The spindle turns the tool under a delta robot's platform. z = 0 is the plane of the platform's ball joints, and z rises.

- Tool face at z = -46, ISO 9409-1-31.5-4-M5: 40 across, four M5 on Ø31.5, Ø20 centre, Ø5 pin at 45°.
- Bearings 12 x 28 x 8 at z = -34 to -26 and -9 to -1, with a spacer between and an M12 x 1 nut, 6 high, on top. Inner-ring shoulder: 16 across.
- The lower bearing's seat, 28 across, opens at z = -35; its grease must not reach the goods.
- Universal joint from z = 6: bore 10, 12 long, pressed, with a 3 x 3 x 10 key.
- 3 kg, centred 50 below the face, at 31 m/s² sideways; 13 N m with the joint bent 40.3°.
- 200 a year.

One turned piece carries tool face, bearings and joint, so they all share one axis. Stainless 420 suits a part that hangs over goods.

The load pulls with 3 × 31 = 93 N, 66 mm below the lower bearing's middle. With 25 mm between the bearings, the lower one takes 93 × 91 / 25 = 339 N. The bent joint adds 13 × tan 40.3° / 0.025 = 440 N. Both together stay far below the 2.4 kN static rating. The weakest place is the 10 mm stub: 11 N m of bending and 13 of torsion give about 160 MPa before the keyway is counted, half of what 420 yields at.

The flange is 10 thick, so its M5 threads are two diameters long; the centre recess is 5 deep. Above it a disc 26 across reaches into the bearing seat's mouth. The 1 mm gap round it is only 0.5 deep and too wide to hold grease back, so the disc alone does not protect the goods. The lower bearing is therefore a sealed one, 6001-2RS, of the same 12 x 28 x 8: its rubber lips hold the grease, and the disc only shields them.

Only the lower journal is oversize, at 12.01. The shaft above is 12, so spacer and upper bearing slide on before the nut clamps them. If the nut's thread ended at z = -1, level with the upper bearing's face, its run-out would stop the nut short of the ring. So the thread goes down to z = -4, run-out included, under the inner ring, which keeps 5 mm of plain seat.

The model, in build123d:

```python
"""Spindle. Ends in the tool flange, ISO 9409-1-31.5-4-M5."""

from functools import cache
from math import cos, radians, sin
from build123d import *

TOOL_DROP = 46
GLUE = 0.1
LEAD = 0.5
SMALL_LEAD = 0.3
BEARING_BORE = 12
BEARING_D = 28
BEARING_W = 8
INNER_SHOULDER = 16
JOURNAL = BEARING_BORE + 0.01
OUTPUT_PILOT = 20
OUTPUT_PCD = 31.5
OUTPUT_DOWEL = 5
JOINT_BORE = 10
JOINT_HUB = 12
JOINT_KEY = (3, 10)
KEYWAY_DEPTHS = (1.8, 1.4)
STUB_ROUND = 0.4
TOOL_FLANGE, TOOL_PILOT_DEPTH = (40, -TOOL_DROP, -36), 5  # 40 across for the standard face
SPINDLE_BEARINGS_Z = (-34, -9)  # the lower one is sealed, 6001-2RS
SPINDLE_TOP = 6


def polar(radius, angle):
    return radius * cos(radians(angle)), radius * sin(radians(angle))


def ring_of(diameter, count, start=0):
    return [polar(diameter / 2, start + k * 360 / count) for k in range(count)]


@cache
def barrel(diameter, start, end):
    """A cylinder on the z axis between two heights."""
    return Solid.make_cylinder(diameter / 2, abs(end - start), Plane.XY.offset(min(start, end)))


def drilled(diameter, points, start, end):
    """Flat-ended holes along z."""
    return [Pos(*point) * barrel(diameter, start, end) for point in points]


def circles(part, diameter):
    return part.edges().filter_by(GeomType.CIRCLE).filter_by(lambda edge: abs(2 * edge.radius - diameter) < 0.01)


def rims(part, *places):
    """The round edges (diameter, z) on the z axis."""
    return [edge for diameter, z in places for edge in circles(part, diameter) if (edge.arc_center - Vector(0, 0, z)).length < 0.01]


OUTPUT_PIN, *OUTPUT_HOLES = ring_of(OUTPUT_PCD, 8, 45)
TOOL_HOLES = ring_of(OUTPUT_PCD, 4)


@cache
def joint_key():
    """As it lies in the +x side of a stub that stands on z = 0."""
    side, length = JOINT_KEY
    with BuildPart() as part:
        with BuildSketch(Plane.YZ.offset(JOINT_BORE / 2 - KEYWAY_DEPTHS[0])), Locations((0, JOINT_HUB / 2)):
            SlotOverall(length, side, rotation=90)
        extrude(amount=side)
    return part.part


@cache
def joint_stub():
    """The ground and keyed seat of a universal joint's hub; z = 0 at its root."""
    with BuildPart() as part:
        add([barrel(JOINT_BORE + 1, -1, 0), barrel(JOINT_BORE, 0, JOINT_HUB)])
        fillet(rims(part, (JOINT_BORE, 0)), STUB_ROUND)
        chamfer(rims(part, (JOINT_BORE, JOINT_HUB)), LEAD)
        add(joint_key(), mode=Mode.SUBTRACT)
    return part.part


PLATE_Z = SPINDLE_BEARINGS_Z[1] + BEARING_W
SPINDLE_THREAD = (BEARING_BORE, PLATE_Z - 3, SPINDLE_TOP)  # M12 x 1; its run-out lies under the upper bearing's inner ring
SPACER = (INNER_SHOULDER, BEARING_BORE + GLUE, SPINDLE_BEARINGS_Z[0] + BEARING_W, SPINDLE_BEARINGS_Z[1])
SLINGER = (BEARING_D - 2, TOOL_FLANGE[2], SPINDLE_BEARINGS_Z[0] - 0.5)  # reaches 0.5 into the seat's mouth, with a gap of 1 all round
SPINDLE_STEPS = [TOOL_FLANGE, SLINGER, (INNER_SHOULDER, SLINGER[2], SPINDLE_BEARINGS_Z[0]), (JOURNAL, SPINDLE_BEARINGS_Z[0], SPACER[2]), (BEARING_BORE, SPACER[2], SPINDLE_TOP)]

with BuildPart() as part:
    add([barrel(*step) for step in SPINDLE_STEPS])
    add(barrel(OUTPUT_PILOT, TOOL_FLANGE[1], TOOL_FLANGE[1] + TOOL_PILOT_DEPTH), mode=Mode.SUBTRACT)
    chamfer(rims(part, TOOL_FLANGE[:2], (OUTPUT_PILOT, TOOL_FLANGE[1])), LEAD)
    chamfer(rims(part, SPINDLE_THREAD[::2]), SMALL_LEAD)
    add(Pos(0, 0, SPINDLE_TOP) * joint_stub())
    add(drilled(5, TOOL_HOLES, *TOOL_FLANGE[1:]) + drilled(OUTPUT_DOWEL, [OUTPUT_PIN], *TOOL_FLANGE[1:]), mode=Mode.SUBTRACT)

result = part.part
```
